The can holds the sorbent beads of a throw-away gas cartridge inside a pressure shell of 33 mm bore, with at least 50 mm² left round it for raw gas. Taking the flange of the outlet plug as datum, the plug widens from 28 mm to 29.9 mm over its first 2 mm, by a 30 degree cone, and has a 1.78 mm O-ring on a 27.6 mm groove floor at 3.2 to 5.6 mm; the inlet screen ends at 77.8 mm, and the shell's floor is at 87.8 mm. A sprung end cap with a 29.9 mm flange, 1.5 mm thick, and a 16 mm boss has its outer flange face at 84.3 mm in use and must be caught 1.5 mm further out when the shell is off; gas enters between screen and flange, a sudden surge puts about 20 bar on the wall from outside, and 1,500 a year are needed.

Deep-drawing dies don't pay for 1,500 a year, so the can is a sawn length of seamless tube, drilled, with its ends rolled in during assembly. The 6061 is in the T4 temper, which is ductile enough for that.

A tube of 31.75 × 0.7 mm has a 30.35 mm bore, which squeezes the O-ring 23%, and leaves 64 mm² inside the shell. In a surge the wall stress is 2 × 31.75 / 1.4 = 45 MPa, and the packed beads back the wall against buckling. That remains to be tested.

One end is rolled onto the plug's cone, so it can't pull off; a small chamfer inside leads the ring in. The other end turns in by 1.5 mm and catches the cap's flange at 85.8 mm. The can is therefore 86.5 mm long and stops 1.3 mm short of the floor.

Four 4 mm holes, centred at 80.5 mm, open between screen and flange.

The model, in OpenSCAD:

```openscad
// Can. One end is rolled down onto the gland's cone; the other is turned in over the end cap.

$fn = 192;

CRIMP_D = 28;
CRIMP_ANGLE = 30;
CAN_D = 31.75;
CAN_T = 0.7;
CAN_L = 86.5;
CAN_LEAD = 0.4;
RIM_W = 1.5;
RIM_R = 0.7;
VENT_D = 4;  // two cross holes let raw gas into the spring's room, ahead of the screen, where the shell's floor can't shut it out
VENT_AT = 80.5;
DISC_D = 29.9;  // plug, screen and cap go freely into the raw tube
CAN_BORE = CAN_D - 2 * CAN_T;
CRIMP_FROM = CAN_T * sin(CRIMP_ANGLE);
CRIMP_TO = CRIMP_FROM + (DISC_D - CRIMP_D) / 2 / tan(CRIMP_ANGLE);

// middle of the sheet
wall = (CAN_D - CAN_T) / 2;
rim = CAN_L - CAN_T / 2;
tip = [CRIMP_D + CAN_T * cos(CRIMP_ANGLE), CRIMP_FROM] / 2;
bend = RIM_R + CAN_T / 2;
crimp_bend = [wall - bend, tip.y + (wall - tip.x) / tan(CRIMP_ANGLE) + bend * tan(CRIMP_ANGLE / 2)];
rim_bend = [wall - bend, rim - bend];

eps = 1;

function arc(centre, r, from, to, steps) =
    [for (i = [0:steps]) let (a = from + (to - from) * i / steps) centre + r * [cos(a), sin(a)]];

// one face of the sheet, d outward from its middle, from the crimp's tip to the rim's lip
function face(d) = concat(
    [tip + d * [cos(CRIMP_ANGLE), -sin(CRIMP_ANGLE)]],
    arc(crimp_bend, bend + d, -CRIMP_ANGLE, 0, 12),
    arc(rim_bend, bend + d, 0, 90, 24),
    [[CAN_BORE / 2 - RIM_W, rim + d]]
);

module profile() {
    outside = face(CAN_T / 2);
    inside = face(-CAN_T / 2);
    difference() {
        polygon(concat(outside, [for (i = [len(inside) - 1:-1:0]) inside[i]]));
        // the O-ring's lead-in, as it lies once rolled
        translate([0, -eps])
            square([CRIMP_D / 2 + CAN_LEAD * cos(CRIMP_ANGLE), CRIMP_TO + eps]);
    }
}

module vents() {
    for (a = [0, 90])
        rotate([0, 0, a])
            translate([0, 0, VENT_AT])
                rotate([0, 90, 0])
                    cylinder(d = VENT_D, h = CAN_D + 2 * eps, center = true);
}

difference() {
    rotate_extrude() profile();
    vents();
}
```
